**Background:** A wafer prealigner's base is a box on four posts, open below. This part closes the underside, and comes off for yearly service of belt and seals.

**Requirements** (mm, from the base's centre and the mounting face):
- Fit inside side covers whose inner faces lie at x = ±170 and y = ±120.
- Leave room for the posts, 34 square, which fill the four corners of that space down to the mounting face.
- Fasten to six hanging spacers with M3 threads. Their ends are 5 above the mounting face, at x = -127.5, 0 and 127.5, y = ±114.5.
- Stay clear of the mounting face, screw heads included, and of a spindle that turns 11 above it.
- Weigh 0.5 kg at most.
- Carry only its own weight, in a cleanroom at 15 to 35 °C.
- 300 are needed a year.

Only 5 mm lie between the spacers and the mounting face, and the screw heads need part of that. A flat sheet under the spacers suits this: 0.8 mm of sheet and 2.4 mm of pan head leave 1.8 mm free below.

Mass sets the thickness. The sheet's area is about 75,800 mm², so at 0.8 mm it weighs 75,800 x 0.8 x 7.9 g/cm³ = 480 g. At 1 mm it would be 600 g, over the limit.

The outline is 338 x 238 mm, 1 mm inside the side covers all round. Each corner has a 34 mm square notch, which also stays 1 mm off the post's sides. The sheet can thus be lifted straight in between posts and covers. Its corners are rounded to 2 mm, and the notch still clears the post's inner edge by 0.6 mm.

It is laser cut from stainless steel 304, brushed and passivated, with six 3.4 mm holes for the M3 screws.

The model, in CadQuery:

```python
"""Bottom cover; z = 0 is its underside, 4.2 mm above the mounting face."""

import cadquery as cq

BOTH = (-1, 1)
CLEAR = {2: 2.4, 2.5: 2.9, 3: 3.4, 4: 4.5, 5: 5.5, 8: 9}
SHEET_CORNER = 2
BASE_L = 340
BASE_W = 240
POST = 34
POST_X, POST_Y = (BASE_L - POST) / 2, (BASE_W - POST) / 2
BOTTOM_T = 0.8
BOTTOM_GAP = 1
BOTTOM_SCREWS = [(x, s * 114.5) for x in (-127.5, 0, 127.5) for s in BOTH]


cover = (
    cq.Workplane("XY")
    .rect(BASE_L - 2 * BOTTOM_GAP, BASE_W - 2 * BOTTOM_GAP)
    .extrude(BOTTOM_T)
    .faces(">Z")
    .workplane(origin=(0, 0, BOTTOM_T))
    .rarray(2 * POST_X, 2 * POST_Y, 2, 2)
    .rect(POST + 2 * BOTTOM_GAP, POST + 2 * BOTTOM_GAP)
    .cutThruAll()
    .edges("|Z")
    .fillet(SHEET_CORNER)
    .faces(">Z")
    .workplane(origin=(0, 0, BOTTOM_T))
    .pushPoints(BOTTOM_SCREWS)
    .hole(CLEAR[3])
)

result = cover
```
